- Holds a wall light's backplate against the wall; two per light, 40,000 a year.
- Screws by hand on a fixed M4 stud that stands 4 to 6 mm past the plate's seat.
- The seat is a flat about 8 mm across at the bottom of a dimple, with a 4.5 mm hole. The dimple's sides open outward at 38° to the flat.
- Pull: about 48 N each when someone hangs on the lamp.
- It is in full view, so the stud's end must not show. The look is aged brass, in damp rooms.

A visible nut turned by the fingers suits a ball, and a blind thread hides the stud. The ball is 10 mm across and is cut off 3.8 mm below its centre. That leaves a flat 6.5 mm wide, which covers the 4.5 mm hole by 1 mm a side and fits the 8 mm seat. The dimple opens faster than the ball swells, so the sides don't touch.

The thread is 6.3 mm deep, enough for a stud that stands out 6 mm. The nut is only 8.8 mm high, so the drill stops at 7.4 mm and has a flat 140° point. This leaves 0.8 mm under the crown; a common 118° point would leave 0.4 mm.

It is turned from C360 brass bar, drilled and tapped from the seat. The parting blade forms the crown as it cuts the ball off, and polishing removes the pip. Brass needs no plating here: it is darkened and lacquered, with the thread masked.

The part in OpenSCAD (millimetres):

```openscad
// Ball nut.

$fn = 96;

BALL_D = 10;
BALL_FLAT = 3.8;
STUD_D = 4;
STUD_PITCH = 0.7;
BALL_TAP = 6.3;
BALL_DRILL = 7.4;
BALL_POINT = 140;

eps = 0.01;

// A blind thread that runs up from z = 0, with the drill's point above it.
module tapped_hole(d, pitch, depth, drill_depth, point = 118) {
    r = (d - pitch) / 2;
    tip = drill_depth + r / tan(point / 2);
    rotate_extrude()
        polygon([
            [0, -eps], [d / 2, -eps], [d / 2, depth],
            [r, depth], [r, drill_depth], [0, tip]
        ]);
}

module above_flat() {
    translate([-BALL_D, -BALL_D, 0])
        cube(2 * BALL_D);
}

module nut() {
    difference() {
        intersection() {
            translate([0, 0, BALL_FLAT])
                sphere(d = BALL_D);
            above_flat();
        }
        tapped_hole(STUD_D, STUD_PITCH, BALL_TAP, BALL_DRILL, BALL_POINT);
    }
}

nut();
```
